In a tape feeder, three free-running rollers guide a plastic tape 50 mm wide; two of them also press it against a driven rubber roller with 20 N each. Each turns on a fixed 8 mm pin through two shielded ball bearings, 8 x 16 x 5 mm, whose outer rings turn with it. The room between the plates on either side is 57 mm, and the diameter may be up to 25 mm. Tape speed stays below 0.2 m/s, in a cleanroom, and the light pull of the tape should be enough to turn the roller. Ninety are needed a year.

Easy turning calls for low inertia, and the bearings call for two true seats. Both suit a roller turned from 6061-T6 bar.

The body is 52 mm long, 2 mm more than the tape's width, and leaves 5 mm in all to the plates on either side. It is 20 mm in diameter, which leaves 2 mm of wall round the bearings.

Each end has a seat 5 mm deep, so the bearing lies flush. The seat is 15.985 mm across and grips the 16 mm outer ring by 0.015 mm. Between the seats the bore narrows to 14 mm. That leaves a 1 mm shoulder, which stops the outer ring without touching the inner one.

The 20 N load is shared by two bearings and is small for them. Small 0.3 mm chamfers lead the bearings in and keep sharp corners off the tape.

CAD program (CadQuery, mm):

```python
"""Roller."""

import cadquery as cq

ROLLER_BEARING = (8, 16, 5)
SEAT_TIGHT = 0.015  # an N7 seat grips its outer ring
ROLLER_D = 20
ROLLER_BORE = 14
ROLLER_LENGTH = 52


def turned(*corners):
    """Revolves an outline of (diameter, z) corners about z."""
    outline = cq.Workplane("XZ").polyline([(d / 2, z) for d, z in corners]).close()
    return outline.revolve(360, (0, 0), (0, 1))


seat, deep, long = ROLLER_BEARING[1] - SEAT_TIGHT, ROLLER_BEARING[2], ROLLER_LENGTH
result = turned(
    (seat + 0.6, 0), (ROLLER_D - 0.6, 0), (ROLLER_D, 0.3), (ROLLER_D, long - 0.3), (ROLLER_D - 0.6, long), (seat + 0.6, long), (seat, long - 0.3),
    (seat, long - deep), (ROLLER_BORE, long - deep), (ROLLER_BORE, deep), (seat, deep), (seat, 0.3))
```
